Behind a 281 × 92 window in a spin coater's sloping front, this plate carries the controls. The slope's inside measures 314 × 114. Positions are from the window's centre, x right and y up. Four M4 studs with 5.5 weld flanges stand at x ±148, y ±35. A 280 × 90 keypad film sticks to the face. Its 16.5 square keys lie at x 16, 37, 58 and 86.5 on rows y 28, 9, −10 and −29, at x −12 on the lower three rows, and at (114.5, −23.5). They press switches on a board behind, held at x 2 and 72, y 28 and −29, and at (128, −23.5). A display with an 80 × 32 pane is centred at (−78.5, 0), its fixings 46.5 and 27.5 to each side. A 16 mm button sits at (114.5, 14.5) and a 4 mm lamp lens at (114.5, −11.5). Fingers press with up to 8 N. 200 a year.

The plate must stay flat under a finger and close the window against spilt solvent. I make it 310 × 110 in 1.5 aluminium, which leaves at least 6 of flat lap round the window for sealant, except beside the stud holes, where only 3.75 lies between hole and window. The sealant must run unbroken along that strip, inside the studs. Flanges 12 deep along both long edges stiffen it between the studs.

Everything is cut by laser before the two folds. Under each key is a 12 hole: the finger reaches the switch, and the key's rim still rests on metal. The stud holes are 7.5, so they pass the weld flanges with 1 all round and the plate lies flat against the slope. The display opening is 80.4 × 32.4, which gives the pane 0.2 on each side. Nine 4.2 holes take pressed standoffs for display and switch board.

The plate is powder coated with its holes masked.

CAD program (FreeCAD, mm):

```python
"""Panel plate."""

import FreeCAD as App
import Part
from FreeCAD import Vector

FINE = 16  # M16 x 1
CLEAR = {2.5: 2.9, 3: 3.4, 4: 4.5, 5: 5.5, FINE: 16.4}


def grid(x, y, dx, dy):
    """Four places, dx and dy to each side of x, y."""
    return [(x + i * dx, y + j * dy) for i in (-1, 1) for j in (-1, 1)]


SHEET_T = 1.5
PANEL_W, PANEL_H, PANEL_FLANGE, PANEL_FOLD_R = 310, 110, 12, 1.5  # laps the window by 6 or more
PANEL_STUDS, PANEL_STUD_HOLE = grid(0, 0, 148, 35), 7.5  # 1 clear round each weld flange
KEY_ROWS = [28 - 19 * k for k in range(4)]
EDIT_X, DIGIT_X, RUN_X, POWER_X = -12, [16 + 21 * k for k in range(3)], 86.5, 114.5
KEYS = [*[(EDIT_X, y) for y in KEY_ROWS[1:]], *[(x, y) for x in (*DIGIT_X, RUN_X) for y in KEY_ROWS], (POWER_X, -23.5)]
KEY_HOLE = 12  # lets the key reach its switch
LAMP_AT = (POWER_X, -11.5)
LAMP_HOLE = 4
POWER_AT = (POWER_X, 14.5)
DISPLAY_AT = (-78.5, 0)
PANE_W, PANE_H, PANE_R, PANE_GAP = 80, 32, 1, 0.2
LCD_HOLES = grid(0, 0, 46.5, 27.5)
STANDOFF_D = 4.2
KEY_STANDOFFS = [*[(x, y) for x in (2, 72) for y in (KEY_ROWS[0], KEY_ROWS[-1])], (128, KEYS[-1][1])]
LCD_STANDOFFS = [(DISPLAY_AT[0] + x, DISPLAY_AT[1] + y) for x, y in LCD_HOLES]
PANEL_HOLES = {KEY_HOLE: KEYS, STANDOFF_D: LCD_STANDOFFS + KEY_STANDOFFS, PANEL_STUD_HOLE: PANEL_STUDS, LAMP_HOLE: [LAMP_AT], CLEAR[FINE]: [POWER_AT]}

skins = []
for inset in (0, SHEET_T):
    half = PANEL_H / 2 - inset
    skin = Part.makeBox(PANEL_W, 2 * half, PANEL_FLANGE - inset, Vector(-PANEL_W / 2, -half, -PANEL_FLANGE))
    folds = [e for e in skin.Edges if abs(e.CenterOfMass.z + inset) < 1e-6 and abs(e.CenterOfMass.x) < 1e-6]
    skins.append(skin.makeFillet(PANEL_FOLD_R + SHEET_T - inset, folds))
plate = skins[0].cut(skins[1])

pane_w, pane_h = PANE_W + 2 * PANE_GAP, PANE_H + 2 * PANE_GAP
pane = Part.makeBox(pane_w, pane_h, SHEET_T, Vector(DISPLAY_AT[0] - pane_w / 2, DISPLAY_AT[1] - pane_h / 2, -SHEET_T))
corners = [e for e in pane.Edges if abs(e.CenterOfMass.z + SHEET_T / 2) < 1e-6]
cutters = [pane.makeFillet(PANE_R, corners)]
for d, places in PANEL_HOLES.items():
    for x, y in places:
        cutters.append(Part.makeCylinder(d / 2, SHEET_T, Vector(x, y, -SHEET_T)))

result = plate.cut(cutters)
Part.show(result)
```
